This piece closes the dry forearm of an underwater arm and carries its turning wrist. Depth 300 m; 40 a year. Datum: the forearm's axis, z = 0 at its back.

- Forearm tube: 90 mm outside, 81 mm bore, opening to 83 mm from z = 124; it ends at z = 132, with four radial M4 screws at z = 127.
- Spindle bearings, two of 30 × 42 × 7, at z = 111 and 124. The rear one goes in from behind, the front one from the front.
- Wrist seal 28 × 47 × 7 at z = 141 to 148, with a 2.5 mm backing ring behind it.
- Motor plate at z = 109: centred on 72 mm, three M4 screws at radius 31.5.
- Pinion bush, 8 mm outside and 6 mm long, 28 mm off the axis, opening at z = 109.
- Loads: 98 N across the axis at z = 244; the sea pushes the spindle inward with 1.9 kN, which the front bearing takes.

98 N acts 116 mm in front of the front bearing, and the bearings' middles are 13 mm apart, so they see about 980 and 880 N. Their seats must line up, which speaks for one turned piece in 6061-T6.

A rib of 38 mm bore stands between the two 42 mm seats and gives each outer ring a shoulder; the front one takes the spindle's 1.9 kN. In front, the bore steps up to 47 mm. The sea pushes on the seal with 3.4 kN, and the backing ring passes this to the step at about 10 MPa.

Outside, a spigot with one O-ring enters the forearm. It steps up to 82.8 mm where the radial screws are, to fill the tube's wider mouth. A 94 mm collar stops against the tube's end and covers its edge.

The back face has the 72 mm register for the motor plate, three tapped holes, and the bush's hole, so motors, pinion and spindle are all located from the same piece.

The model, in CadQuery:

```python
"""Wrist housing."""

import math
import cadquery as cq

BEARING_GRIP = 0.01
RELIEF = 2
STEP_PLAY = 0.2
BACKING_T = 2.5
MODULE = 1
GEAR_TEETH = 38
BARREL_BORE = 81
BARREL_L = 132
COLLAR_D, COLLAR_END, COLLAR_SCREW_Z, COLLAR_RELIEF_Z, COLLAR_RING_Z, WRIST_BACK, REGISTER = 94, 148, 127, 124, 117.5, 109, 72
WRIST_BEARINGS_Z = (111, 124)
PINION_TEETH = 18
WRIST_SEAL_Z = COLLAR_END - 7
WRIST_SEAL = (28, 47)
WRIST_CENTRES = MODULE * (GEAR_TEETH + PINION_TEETH) / 2
WRIST_POST_R = 31.5


def outline(corners):
    """Points through corners (x, y); a third number chamfers that corner."""
    points = []
    for i, (x, y, *size) in enumerate(corners):
        if not size:
            points.append((x, y))
            continue
        for near in (corners[i - 1], corners[(i + 1) % len(corners)]):
            t = size[0] / math.hypot(near[0] - x, near[1] - y)
            points.append((x + t * (near[0] - x), y + t * (near[1] - y)))
    return points


def turn(*corners):
    """Revolves corners (diameter, z, chamfer) about Z."""
    points = outline([(d / 2, z, *size) for d, z, *size in corners])
    return cq.Workplane("XZ").polyline(points).close().revolve(360, (0, 0), (0, 1))


def groove(root, outer, z, width):
    """A groove between two diameters, its middle at z."""
    return turn((root, z - width / 2), (outer, z - width / 2), (outer, z + width / 2), (root, z + width / 2))


COLLAR_SPIGOT, COLLAR_STEP = BARREL_BORE - 0.05, BARREL_BORE + RELIEF - STEP_PLAY


def make_wrist_housing():
    seat, (rear, front), backing = 42 - BEARING_GRIP, WRIST_BEARINGS_Z, WRIST_SEAL_Z - BACKING_T
    part = turn(
        (seat, WRIST_BACK, 0.5), (REGISTER - 0.03, WRIST_BACK, 0.5),
        (REGISTER - 0.03, COLLAR_RING_Z - 4.5), (COLLAR_SPIGOT, COLLAR_RING_Z - 4.5, 0.8),
        (COLLAR_SPIGOT, COLLAR_RELIEF_Z + 0.3), (COLLAR_STEP, COLLAR_RELIEF_Z + 0.3, 0.3),
        (COLLAR_STEP, BARREL_L), (COLLAR_D, BARREL_L, 1),
        (COLLAR_D, COLLAR_END, 3), (WRIST_SEAL[1], COLLAR_END, 0.5),
        (WRIST_SEAL[1], backing), (seat, backing, 0.3),
        (seat, front), (38, front), (38, rear + 7), (seat, rear + 7),
    )
    part = part.cut(groove(BARREL_BORE - 3, COLLAR_D, COLLAR_RING_Z, 2.8))

    screw = (
        cq.Workplane("YZ", origin=(COLLAR_STEP / 2 - 10, 0, COLLAR_SCREW_Z))
        .circle(4 / 2)
        .extrude(10)
    )
    for angle in (45, 135, 225, 315):
        part = part.cut(screw.rotate((0, 0, 0), (0, 0, 1), angle))

    back = cq.Workplane(cq.Plane(origin=(0, 0, WRIST_BACK), xDir=(1, 0, 0), normal=(0, 0, -1)))
    part = part.copyWorkplane(back).polarArray(WRIST_POST_R, 60, 360, 3).hole(4, 11)
    return part.copyWorkplane(back).pushPoints([(WRIST_CENTRES, 0)]).cskHole(8, 8.8, 90, 8)


result = make_wrist_housing()
```
